Near the end of each small conveyor a crossbar holds back the workpieces, and a support on either side carries that bar; with two conveyors in a cell this makes 160 supports a year. Each fastens to the side of the conveyor's bed by one M6 with a Ø12 washer, and measured from that screw the bed's underside is 10 mm down and the bar's underside 15.5 mm up. The bar is 24 mm wide along the belt and 5 mm thick, and a queue of eight discs pushes it with about 2 N.

With 2 N shared by two supports, strength decides nothing. The part is a flat rectangle, laser cut from 5 mm white acrylic, the kind of sheet that can be cemented to an acrylic bar without more screws.

It is 24 mm wide, the same as the bar, so the cemented joint is 24 × 5 mm. Its top edge lies 15.5 mm above the screw and sets the bar's height directly. The lower edge ends level with the bed's underside, so the cheek bears on the bed's side both above and below the screw.

The Ø6.6 hole leaves 8.7 mm of acrylic to either side, and the washer spreads the screw's pressure.

The model, in CadQuery:

```python
"""Stop cheek."""

import cadquery as cq

CLEAR = {6: 6.6}
BELT = dict(t=1.5, top=80)
BED = dict(t=20)
BED["level"] = BELT["top"] - BELT["t"] - BED["t"] / 2
STOP = dict(width=24, t=5, level=84)

thickness = STOP["t"]
height = STOP["level"] - BED["level"] + BED["t"] / 2

result = (
    cq.Workplane("XY", origin=(0, -BED["t"] / 2, 0))
    .box(STOP["width"], height, thickness, centered=(True, False, False))
    .faces(">Z")
    .workplane(origin=(0, 0, 0))
    .hole(CLEAR[6])
)
```
